Design the bottom of the docking station, into which a floor robot backs to be washed and emptied. Datum: the floor under the parked robot's centre, y rearward, x to the robot's left.

- Robot: 320 across, 90 high. Tyres 75 in diameter and 18 wide stand on the floor at x ±123, y 0. It arrives up to 10 mm off line and must end square. Its underside is 12 mm up, and 22 mm up behind y 33; a floating roller head between the tyres rides over sills.
- Two felt mop pads, 120 across on stiff discs of 106, at x ±62, y 92, come in at floor level and park 9 mm up, on a loose washboard 251 wide from y 31.5 to 157. They need a pool that holds 0.2 litre before the washboard goes in.
- Dust leaves the stern at x −29, z 45 and continues into a hose at x −29, y 196 above a shelf. The rubber seal between robot and station buttons into a 32 mm hole.
- The shelf lies at z 118, with screws at (±185, 70), (±170, 190) and (±70, 262).
- The outer cover slides down to z 68; inside it is 390 wide there, from y 12 to 276.
- The mains cord, 6.5 thick, comes in along the floor from the rear at x −140 and rises to a gland in the shelf at (−140, 205). The gland's nut, 21 across its corners, hangs 6 below the shelf.
- The station stands on four glued rubber feet, 14 across and 2 high.

It carries 11 kg, close to mains parts. Width limit 450. 50,000 a year.

One piece has to guide, hold water and carry the station, so I mould it in flame-retardant ABS as a shell with 2.5 mm walls, open underneath.

The tyres must stay on the floor, so the 2 mm bay floor is notched for them. Guides beside the notches leave 1.5 mm of play and flare by 10.5 mm more, which catches a tyre 12 mm off line. The basin's side walls end in slopes that touch the tyres 15 mm up; both tyres against them set the robot square. The pads reach these walls before the guides act. With the robot 10 mm off line their discs still pass with 1.5 mm to spare, but up to 5.5 mm of a pad's felt rim has to bend; that is still to be tried.

An 11° ramp between the notches lifts the pads to a 9 mm dam. Behind it the basin, without the washboard, holds 253 × 145 × 6.5 mm, or 0.24 litre.

A 32 mm port in the back wall opens into a pit that turns the dust upward to the hose. Above 68 mm the shell steps in, leaving 0.3 mm to the cover. Six bosses take the shelf's screws. Only the port needs a slide, which reaches in through the bay.

CAD program (FreeCAD, mm):

```python
"""Base."""

import FreeCAD as App
import Part
from FreeCAD import Vector
from math import radians, sqrt, tan

DRAFT, SHOW_DRAFT = 0.6, 1.0  # hidden faces, faces that show
WALL = 2.2
BOSS = 6.2
PILOT = 2.3
SIDES = (1, -1)  # left, right
PLATE, GROUND_GAP, LIP_Y = 2.5, 0.5, -12.0
BAY_X, BAY_BACK, BAY_TOP, BAY_R = 175.0, 176.0, 118.0, 90.0
BASIN_X, DAM_Y, DAM_TOP, BASIN_TOP, LIP_TOP = 126.5, (29.0, 31.0), 9.0, 19.0, 1.3
WHEEL_PLAY, FUNNEL, FUNNEL_Y, CHOCK_Z, NOTCH_Y = 1.5, 10.5, (-10.0, 18.0), 15.0, 14.0
WHEEL_R = 37.5
TYRE_W = 18.0
TRACK = 246.0
AXLE_Z = WHEEL_R  # tyres and caster stand on the floor, in the bay as outside it
PORT_D = 28.0
DUCT_AT = (-29.0, 45.0)
HALF_W, FRONT, KINK, BACK, TAPER, CORNER = 199.0, 8.0, 170.0, 280.0, 8.0, 22.0
BASE_TOP = 68.0
SLEEVE_WALL = 2.8
STATION_WALL = 2.5
SHELF_SCREWS, FEET_FRONT, FEET_REAR = [(185, 70), (170, 190), (70, 262)], (157.0, 30.0), (160.0, 252.0)
PIT_Y = 196.0
GLAND_AT = (-140.0, 205.0)


def lean(height, draft=DRAFT):
    return abs(height) * tan(radians(draft))


def pairs(*points):
    """The points on the left, then their mirror images on the right."""
    return [(s * x, y) for s in SIDES for x, y in points]


def outline(*points):
    """A convex plan from its corners, (x, y) or (x, y, radius), put in counterclockwise order."""
    corners = [(*p, 0)[:3] for p in points]
    area = sum(a[0] * b[1] - a[1] * b[0] for a, b in zip(corners, corners[1:] + corners[:1]))
    return corners if area > 0 else corners[::-1]


def rect(x0, x1, y0, y1, r=0):
    return outline((x0, y0, r), (x1, y0, r), (x1, y1, r), (x0, y1, r))


def plan_wire(plan, z, inset=0):
    """The plan's wire at height z, moved inward by inset."""
    corners = []
    for a, (x, y, r), b in zip(plan[-1:] + plan[:-1], plan, plan[1:] + plan[:1]):
        u = Vector(x - a[0], y - a[1], 0).normalize()
        v = Vector(b[0] - x, b[1] - y, 0).normalize()
        nu, nv = Vector(-u.y, u.x, 0), Vector(-v.y, v.x, 0)
        inward = (nu + nv) * (1 / (1 + u.dot(v)))
        if r:
            centre = Vector(x, y, z) + inward * r
            middle = Vector(inward).normalize()
            corners.append([centre - n * (r - inset) for n in (nu, middle, nv)])
        else:
            corners.append([Vector(x, y, z) + inward * inset])
    edges = []
    for last, corner in zip(corners[-1:] + corners[:-1], corners):
        edges.append(Part.LineSegment(last[-1], corner[0]).toShape())
        if len(corner) == 3:
            edges.append(Part.Arc(*corner).toShape())
    return Part.Wire(edges)


def rise(plan, z0, z1, draft=DRAFT):
    """Extrudes a plan from z0 to z1, narrowing toward z1."""
    if not draft:
        return Part.Face(plan_wire(plan, z0)).extrude(Vector(0, 0, z1 - z0))
    return Part.makeLoft([plan_wire(plan, z0), plan_wire(plan, z1, lean(z1 - z0, draft))], True, True)


def across(*points):
    """A prism over the full width, from its (y, z) corners."""
    corners = [Vector(-HALF_W, y, z) for y, z in points]
    return Part.Face(Part.makePolygon(corners + corners[:1])).extrude(Vector(2 * HALF_W, 0, 0))


def posts(points, d, root, tip, draft=DRAFT):
    """Drafted round bosses or cores, d across at the tip."""
    r, h = d / 2, tip - root
    return [Part.makeCone(r + lean(h, draft), r, abs(h), Vector(x, y, root), Vector(0, 0, h)) for x, y in points]


def pilots(points, d, mouth, end):
    """Drafted holes for thread-forming screws, d across where the thread bites."""
    return posts(points, d + 0.1 - 2 * lean(end - mouth), mouth, end)


def holes(points, d, z0, z1):
    return [Part.makeCylinder(d / 2, abs(z1 - z0), Vector(x, y, min(z0, z1))) for x, y in points]


def ribs(boxes, root, tip, both=False, draft=DRAFT):
    """Drafted ribs (x0, x1, y0, y1 at the tip); both: on the right side too."""
    g = lean(tip - root, draft)
    return [
        rise(rect(s * (x0 - g), s * (x1 + g), y0 - g, y1 + g), root, tip, draft)
        for s in SIDES[: 1 + both]
        for x0, x1, y0, y1 in boxes
    ]


def station_plan(z, inset=0):
    """The station's outline at height z."""
    d = inset + lean(z, SHOW_DRAFT)
    half = [
        (HALF_W - d, FRONT + d, CORNER - d),
        (HALF_W - d, KINK, 200 - d),
        (HALF_W - TAPER - d * (1 - TAPER / (BACK - KINK)), BACK - d, CORNER - d),
    ]
    return outline(*half, *[(-x, y, r) for x, y, r in half[::-1]])


def bay_plan(grow):
    return rect(-BAY_X - grow, BAY_X + grow, -2 * BAY_R, BAY_BACK + grow, BAY_R + grow)


def pit_plan(grow):
    x0, x1 = DUCT_AT[0] - 21 - grow, DUCT_AT[0] + 21 + grow
    y0, y1 = BAY_BACK + 3.4 - min(grow, 1.9), PIT_Y + 17 + grow
    return outline((x0, y0), (x1, y0), (x1, y1, 8 + grow), (x0, y1, 8 + grow))


def cord_notch():
    points = [(GLAND_AT[0] - 5, 0), (GLAND_AT[0] + 5, 0), (GLAND_AT[0] + 4.5, 10), (GLAND_AT[0] - 4.5, 10)]
    corners = [Vector(x, BACK + 1, z) for x, z in points]
    return Part.Face(Part.makePolygon(corners + corners[:1])).extrude(Vector(0, -6, 0))


BASE_INSET = SLEEVE_WALL + 0.3
DOCK_PORT, PIT_FLOOR = PORT_D + 4, DUCT_AT[1] - 19
BAY_LEAN = lean(BAY_TOP - PLATE)


def base_room(wall):
    """The hollow under the base's skin."""
    room = rise(station_plan(-1, wall), -1, BASE_TOP - wall, SHOW_DRAFT)
    room = room.fuse(rise(station_plan(BASE_TOP - wall, BASE_INSET + wall), BASE_TOP - wall, BAY_TOP - wall, SHOW_DRAFT))
    return room.removeSplitter().cut(rise(bay_plan(wall + BAY_LEAN), BAY_TOP, -2))


TYRE_X = (TRACK - TYRE_W) / 2, (TRACK + TYRE_W) / 2


def ramp(wall):
    """The 11 degree slope that lifts the pads onto the basin's dam, or the hollow under it. The pads turn as they climb it, so their friction acts sideways."""
    slope, side = (DAM_TOP - LIP_TOP) / (DAM_Y[0] - LIP_Y), TYRE_X[0] - 2 - wall
    half = [(side - 6, LIP_Y - 1), (side, NOTCH_Y + 1), (side, DAM_Y[1] - wall)]
    wedge = rise(outline(*half, *[(-x, y) for x, y in half[::-1]]), GROUND_GAP - 0.4 * bool(wall), DAM_TOP - wall)
    wedge = wedge.cut(across((LIP_Y - 2, LIP_TOP - wall - 2 * slope), (DAM_Y[0], DAM_TOP - wall), (LIP_Y - 2, DAM_TOP)))
    return wedge.cut(Part.makeBox(2 * HALF_W, 2, DAM_TOP, Vector(-HALF_W, LIP_Y - 2, 0)))


def make_base():
    guide, chock_y = TYRE_X[1] + WHEEL_PLAY, sqrt(WHEEL_R**2 - (AXLE_Z - CHOCK_Z) ** 2)
    on_chock = lambda z: (chock_y + (z - CHOCK_Z) * (AXLE_Z - CHOCK_Z) / chock_y, z)

    base = rise(station_plan(GROUND_GAP), GROUND_GAP, BASE_TOP, SHOW_DRAFT)
    base = base.fuse(rise(station_plan(BASE_TOP, BASE_INSET), BASE_TOP, BAY_TOP, SHOW_DRAFT)).removeSplitter()
    base = base.cut(rise(bay_plan(BAY_LEAN), BAY_TOP, PLATE))

    # the lip in front of the bay
    lip = rise(rect(-BAY_X - 14, BAY_X + 14, LIP_Y, FRONT + 34, 20), GROUND_GAP, PLATE, 0)
    lip = lip.cut(across((LIP_Y, LIP_TOP), (LIP_Y + 7, PLATE), (LIP_Y, PLATE)))
    base = base.fuse(lip).removeSplitter()

    # The basin, 0.24 litres. The tyres stop on the sloped ends of its side walls, which turns the robot square
    chock = across((0, 0), on_chock(0), on_chock(BASIN_TOP + 1), (0, BASIN_TOP + 1))
    walls = ribs([(BASIN_X + 0.2, BASIN_X + 2.4, NOTCH_Y, BAY_BACK - 8)], PLATE - 1, BASIN_TOP, both=True)
    base = base.fuse([w.cut(chock) for w in walls]).removeSplitter()
    dam = ribs([(TYRE_X[0] - 4, BASIN_X + 1, DAM_Y[0] + 0.1, DAM_Y[1] - 0.2)], PLATE - 1, DAM_TOP, both=True)
    base = base.fuse(dam).removeSplitter()
    base = base.cut(base_room(STATION_WALL))

    # notches in which the tyres stay on the floor, the ramp between them, and guides that catch the tyres 12 off their line
    notch = [(TYRE_X[0] - 9, LIP_Y - 1), (guide + 0.5, LIP_Y - 1), (guide + 0.5, NOTCH_Y), (TYRE_X[0] - 3, NOTCH_Y)]
    base = base.cut([rise(outline(*[(s * x, y) for x, y in notch]), PLATE, 0) for s in SIDES])
    base = base.fuse(ramp(0)).removeSplitter()
    base = base.cut(ramp(WALL))
    funnel = [(guide + FUNNEL, FUNNEL_Y[0]), (guide + FUNNEL + 2.4, FUNNEL_Y[0]), (guide + 2, FUNNEL_Y[1] + 0.5), (guide + 0.1, FUNNEL_Y[1] + 0.5)]
    base = base.fuse([rise(outline(*[(s * x, y) for x, y in funnel]), PLATE - 1.5, PLATE + 7) for s in SIDES]).removeSplitter()
    base = base.fuse(ribs([(guide + 0.1, guide + 2.3, FUNNEL_Y[1], DAM_Y[1])], PLATE - 1.5, PLATE + 7, both=True)).removeSplitter()

    # dust pit, foot seats and screw bosses
    base = base.fuse(rise(pit_plan(STATION_WALL), BAY_TOP - 1, PIT_FLOOR - STATION_WALL)).removeSplitter()
    base = base.cut(rise(pit_plan(0), BAY_TOP, PIT_FLOOR))
    base = base.cut(Part.makeCylinder(DOCK_PORT / 2, 11, Vector(DUCT_AT[0], BAY_BACK - 1, DUCT_AT[1]), Vector(0, 1, 0)))
    base = base.fuse(posts(pairs(FEET_REAR), 17, BAY_TOP - 1, 2)).removeSplitter()
    base = base.cut(posts(pairs(FEET_REAR), 12.4, BAY_TOP, 2 + STATION_WALL))
    base = base.fuse(posts(pairs(FEET_FRONT), 19, PLATE - 1, PLATE + 1.5)).removeSplitter()
    base = base.cut(holes(pairs(FEET_FRONT), 14.6, 0, 2))
    base = base.fuse(posts(pairs(*SHELF_SCREWS), BOSS, BAY_TOP - 1, BAY_TOP - 9)).removeSplitter()
    base = base.cut(pilots(pairs(*SHELF_SCREWS), PILOT, BAY_TOP, BAY_TOP - 9))
    base = base.cut(holes([GLAND_AT], 25, BAY_TOP, BAY_TOP - STATION_WALL))
    base = base.cut(cord_notch())
    return base.removeSplitter()


result = make_base()
Part.show(result)
```
